Six cables rise through the centre of a robot's turning base joint. A fixed tube must keep them off the rotating gear and give the joint's grease seal something to run on.

Heights count from the underside of the base's deck.

- Deck: 18 mm thick, with a 61 H7 hole. The tube is fitted from below and must not turn or rise.
- Gear: bore 62 mm, from 60 to 166 mm, turning round the tube.
- Shaft seal: 60 x 80 x 8, from 168 to 176 mm, with its lip at 170 mm. It is lowered over the tube together with the turret.
- Turret roof: its underside is at 180.5 mm, with a 50 mm hole for the cables.
- The cables form a bundle 40 mm across and twist by ±170°.
- Need: 400 a year.

The seal decides the material: its lip needs a smooth track that wears slowly, so the tube is C45 steel, turned from thick-walled tube. Untreated C45 is too soft for the lip, so where the seal runs it must be induction-hardened to at least 45 HRC and then ground.

The outside is 60 mm, which leaves 1 mm to the gear all round. The bore is 50 mm, matching the roof's hole and leaving 5 mm round the cable bundle. That makes a 5 mm wall.

In the deck the diameter steps up to 61.1 mm, a press fit of 0.1 mm in the 61 hole. Because the rest is thinner, the ground track passes the hole without touching it. A square upper edge on the 61.1 mm seat would overlap the hole by 0.05 mm all round and scrape it on its way in. So the top 3 mm of that seat taper to 60.8 mm, which enters the hole with 0.1 mm to spare all round, and the 15 mm below keep the full press. A collar of 69 mm, 5 mm thick, stops against the deck's underside and sets the height.

The top ends at 179 mm, past the seal and 1.5 mm under the roof. Its last 6 mm taper to 56 mm, so the lip opens gently as the turret comes down. The taper begins at 173 mm, 3 mm above the place where the lip runs.

CAD program (CadQuery, mm):

```python
"""J1 cable tube, upright as fitted. z counts from the floor; the deck's underside, the brief's zero, is at z = 208."""

import cadquery as cq

J1_REDUCER_OUTPUT_H = 42
DECK_UNDER = 208
TUBE_D, TUBE_BORE, TUBE_SEAT, TUBE_COLLAR, TUBE_TOP = 60, 50, 61, 69, 387
TUBE_TIP, TUBE_LEAD = 56, 6  # the lead-in for the seal's lip, DIN 3760
SEAT_TIP, SEAT_LEAD = 60.8, 3  # the lead-in of the press seat, which enters the deck from below
TURRET_Z = 268
J1_OUTPUT_Z = TURRET_Z - J1_REDUCER_OUTPUT_H

PRESS = 0.1  # on a ground seat in a bored hole
CHAMFER = 1
TUBE_FOOT = DECK_UNDER - 5

profile = [
    # collar
    (TUBE_COLLAR / 2 - CHAMFER, TUBE_FOOT),
    (TUBE_COLLAR / 2, TUBE_FOOT + CHAMFER),
    (TUBE_COLLAR / 2, DECK_UNDER - CHAMFER),
    (TUBE_COLLAR / 2 - CHAMFER, DECK_UNDER),
    # press seat, which tapers to its tip
    ((TUBE_SEAT + PRESS) / 2, DECK_UNDER),
    ((TUBE_SEAT + PRESS) / 2, J1_OUTPUT_Z - SEAT_LEAD),
    (SEAT_TIP / 2, J1_OUTPUT_Z),
    # tube
    (TUBE_D / 2, J1_OUTPUT_Z),
    (TUBE_D / 2, TUBE_TOP - TUBE_LEAD),
    (TUBE_TIP / 2, TUBE_TOP),
    # bore
    (TUBE_BORE / 2 + CHAMFER, TUBE_TOP),
    (TUBE_BORE / 2, TUBE_TOP - CHAMFER),
    (TUBE_BORE / 2, TUBE_FOOT + CHAMFER),
    (TUBE_BORE / 2 + CHAMFER, TUBE_FOOT),
]

result = cq.Workplane("XZ").polyline(profile).close().revolve(360, (0, 0, 0), (0, 1, 0))
```
